- The seat through which a lubricator's needle meters oil, drop by drop, and shuts it off.
- Datum: the top face of the drip nozzle on which it stands, 7.2 mm across.
- Nozzle: recess 5.1 across and 1.4 deep for an O-ring 3.5 x 1, then 3.7 across down to 2.1.
- Dome above: room 8.2 across up to 3.8, with a 6.7 mm hole in its roof for the needle. Oil comes up round the outside of the seat and must get in even if the seat is pushed against that roof.
- Needle: taper from 1.76 to 1.98 across, then a 45° cone to 2.98. When shut, the cone starts at 2.5, the gap round the taper should be 0.01 mm, and a collar 5.9 across stands at 3.7. It lifts 3.2 mm.
- Only finger force on the needle loads it. Mineral oil, 5 to 50 °C.
- Quantity: 100,000 a year.

A gap of 0.01 mm round the needle leaves no room for a moulded hole, so the seat is turned from brass and its 2.00 mm bore reamed.

- **Bore:** 4.5 mm long, from the spigot's end to 2.5 above the nozzle. Its sharp upper edge is where the needle's cone shuts. With the needle lifted 3.2 mm, the tip is still 1 mm inside, so it can't miss the hole on the way back.
- **Counterbore:** 4 mm across and 1 deep, which clears the needle's 2.98 mm shank.
- **Slot:** 1.5 mm wide and 0.8 deep, milled across the top. If the seat lies against the dome's roof, the slot's two ends still pass 2.4 mm², against some 0.6 mm² round the open needle. A slot 1 deep would pass 3 mm², but its floor would be level with the bore's upper edge, so a cutter that goes 0.05 mm too deep would nick that edge, and the shut needle would weep. At 0.8 the floor stays 0.2 mm above it.
- **Head:** 7 mm, larger than the 6.7 mm hole above it, so the seat stays down. Its top at 3.5 leaves 0.2 mm under the needle's collar.
- **Spigot:** 3.5 mm in the 5.1 recess squeezes the O-ring by 20%. In that recess the ring's hole shrinks to about 3 mm, and a sharp 3.5 mm edge could cut it and let oil past the needle. So the spigot's end has a lead-in of 20° over 0.7 mm, down to 3.0 across, with its edges rounded to 0.15 mm at the end and 0.5 mm where it meets the full 3.5.

CAD program (OpenSCAD, mm):

```openscad
// Needle seat.

$fn = 96;

METER_D = 2;
LEAD = 0.7;

// A rounded corner of the outline, between two angles
function corner(centre, r, from, to) = [for (a = [from : 5 : to]) centre + r * [cos(a), sin(a)]];

// Leads the spigot into its O-ring at 20 degrees
lead_in = concat(
    corner([1.75 - LEAD * tan(20) - 0.15 * tan(35), 0.15 - 2], 0.15, -90, -20),
    corner([1.75 - 0.5, LEAD - 2 + 0.5 * tan(10)], 0.5, -20, 0)
);

difference() {
    rotate_extrude()
        polygon(concat([[METER_D / 2, -2]], lead_in, [
            [1.75, 0], [3.5, 0],
            [3.5, 3.5], [2, 3.5], [2, 2.5], [METER_D / 2, 2.5]
        ]));
    translate([0, 0, 3.5])  // lets the oil in; its floor stays 0.2 above the bore's edge
        cube([1.5, 8, 1.6], center = true);
}
```
